Close the side of a puffing cannon's frame, so that nobody reaches in where the motor swings as the gun tilts. The panel also braces the frame, which recoil racks with up to 3.5 kN a side.

Distances are from the frame's rear end and from the floor. The opening, between 50 mm tubes with flush inner faces, is bounded by:
- the bottom rail's top at 320;
- posts with inner edges at 50 and 1,390;
- a leg that leans 22° forward from (52, 480);
- a level rail with its underside at 675, as far as 760;
- from there, a rail that falls 10° to the front.

Another 50 mm post, flush with these tubes, crosses the opening from 710 to 760.

Cross tubes, 50 mm square, are welded to the inner faces after the panel is on. Their centres are (25, 295), (735, 295), (735, 520) and (1,415, 295). Expect dust and damp. Yearly need: 200.

A flat sheet welded to the tubes' inner faces both guards and braces. I use 2 mm S235, laser-cut in one piece about 1,370 x 385 mm and painted with the frame. In shear it is hardly loaded: 3,500 / (2 x 1,370) = 1.3 MPa.

The outline follows the opening and laps about 15 mm on to the tubes. That gives a ledge for the fillet weld and forgives the frame's tolerance, which a panel fitted between the tubes would not.

The cross tubes come later and must reach the frame itself. Each gets a 70 mm square window, which leaves 10 mm round the tube for its weld. At the two bottom corners the window becomes a notch, and at the bottom edge an open slot. There are no other holes: nothing needs one, and even a 25 mm hole would let a finger through the guard.

No folds are needed, as the tubes back every outer edge.

The part in CadQuery (millimetres):

```python
"""Side panel, with x to the front and y up.

The origin is 735 from the frame's rear end and 480 above the floor, midway through the sheet.
"""

from math import cos, radians, tan
import cadquery as cq

TUBE = 50
TUBE_R = 5
FRAME_L = 1440
RAKE = 22
SLOPE = 10
RAIL_Z = 295
KNEE_Z = 480
MID_Z = 700
REAR_X = TUBE / 2
MAIN_X = 735
END_X = FRAME_L - TUBE / 2
SLOPE_X = MAIN_X + TUBE / 2
DECK_Z = RAIL_Z + TUBE / 2
CROSS_TUBES = [(REAR_X, RAIL_Z), (END_X, RAIL_Z), (MAIN_X, RAIL_Z), (MAIN_X, 520)]
PANEL_T, PANEL_LAP, PANEL_WINDOW = 2, 15, 70


def leg_x(z):
    """The raking leg's inner face at a height."""
    return REAR_X + (z - KNEE_Z) * tan(radians(RAKE)) + TUBE / 2 / cos(radians(RAKE))


def slope_z(x, face):
    """The sloping rail's top (1), middle (0) or underside (-1)."""
    return MID_Z - (x - SLOPE_X) * tan(radians(SLOPE)) + face * TUBE / 2 / cos(radians(SLOPE))


rear, front = TUBE - PANEL_LAP, FRAME_L - TUBE + PANEL_LAP
low, high = DECK_Z - PANEL_LAP, MID_Z - TUBE / 2 + PANEL_LAP
origin = (-MAIN_X, -KNEE_Z, 0)

windows = (
    cq.Workplane("XY", origin=origin)
    .pushPoints(CROSS_TUBES)
    .rect(PANEL_WINDOW, PANEL_WINDOW)
    .extrude(PANEL_T, both=True)
    .edges("|Z")
    .fillet(TUBE_R)
)

result = (
    cq.Workplane("XY", origin=origin)
    .polyline([
        (rear, low),
        (front, low),
        (front, slope_z(front, -1) + PANEL_LAP),
        (SLOPE_X, high),
        (leg_x(high) - PANEL_LAP, high),
        (rear, KNEE_Z),
    ])
    .close()
    .extrude(PANEL_T / 2, both=True)
    .cut(windows)
)
```
